- A pair of these curls a prosthetic middle finger's tip as its knuckle bends.
- Datum: the knuckle's axis, x along the open hand, z out of its back.
- Near pin: 2 mm, fixed in the housing at (4.67, 4.67). The strut turns on it.
- Far pin: 2 mm, 6.3 mm from the middle joint and 56° below the tip bone's line. It turns in the tip bone's lug, which is 5.6 mm wide.
- The middle joint is 42 mm from the knuckle. With the finger open, the first bone points 4° up, and the tip bone is bent 6° down from it.
- Sideways room: the housing's ears are 8 mm apart, with the lug's width between the two struts.
- A boss of 4.6 mm diameter surrounds the knuckle's axis, and the strut must pass it up to 74° of bend, and up to 91° when a blow folds the finger further than its drive does.
- Pull: 440 N on the pair. 2,000 a year.

The open finger fixes the length: the far pin then lies at (45.24, −2.41), which is 41.2 mm from the near one.

Between lug and ear there is 1.2 mm on each side, so the strut is 1 mm sheet with 0.1 mm of air on both faces. Each takes 220 N. Eyes of 2.2 mm radius leave 2.3 mm² beside the hole, or about 94 N/mm², which 304 stainless carries without hardening.

The shank is narrowed to 2.8 mm. At 74° of bend the strut's line passes 4.9 mm from the knuckle's axis, so it clears the boss by 1.2 mm. At 91° it passes 3.8 mm from the axis and only 0.1 mm is left, so the shank must not be cut wider than 2.8 mm.

The two holes differ. The near one is reamed 0.06 mm over size, to run on its pin. The far one is reamed to 2 mm and pressed onto an oversize pin, which ties the pair together and turns in the lug. The outline is laser-cut.

The part in build123d (millimetres):

```python
"""Long strut. Origin on the near pin's axis, x toward the far pin, z through the sheet's thickness."""

import math
from build123d import *

KNUCKLE_OPEN, MIDDLE_OPEN = -4, 6  # where the open finger's joints stand
RUN = 0.06
PIN = 2
FINGERS = {"index": (84.5, -28.8, 4, -2, 38, "long"), "middle": (88.5, -9, 5.5, 0, 42, "long"), "ring": (84, 12, 5, 3, 38, "long"), "little": (79, 31.3, 2, 5, 35, "short")}
STRUT_ROOT, STRUT_TIP = (6.6, 45), (6.3, -56)  # radius and angle, from the knuckle and from the middle joint
STRUT_T = 1
EYE_R = 2.2
SHANK_R = 1.4


def polar(r, degrees):
    return r * math.cos(math.radians(degrees)), r * math.sin(math.radians(degrees))


def strut_length(length):
    middle, tip = polar(length, -KNUCKLE_OPEN), polar(STRUT_TIP[0], STRUT_TIP[1] - KNUCKLE_OPEN - MIDDLE_OPEN)
    return round(math.dist(polar(*STRUT_ROOT), (middle[0] + tip[0], middle[1] + tip[1])), 1)


def link_outline(length, shank):
    """Two eyes on a waisted shank."""
    with BuildSketch() as shape:
        with Locations((0, 0), (length, 0)):
            Circle(EYE_R)
        with Locations((length / 2, 0)):
            Rectangle(length, 2 * shank)
        fillet([v for v in shape.vertices() if abs(abs(v.Y) - shank) < 1e-6], 2)
    return shape.sketch


def make_link(length, thickness, shank, eyes):
    with BuildPart() as link:
        with BuildSketch():
            add(link_outline(length, shank))
            for x, d in zip((0, length), eyes):
                with Locations((x, 0)):
                    Circle(d / 2, mode=Mode.SUBTRACT)
        extrude(amount=thickness)
    return link.part


length = FINGERS["middle"][4]

result = make_link(strut_length(length), STRUT_T, SHANK_R, (PIN + RUN, PIN))
```
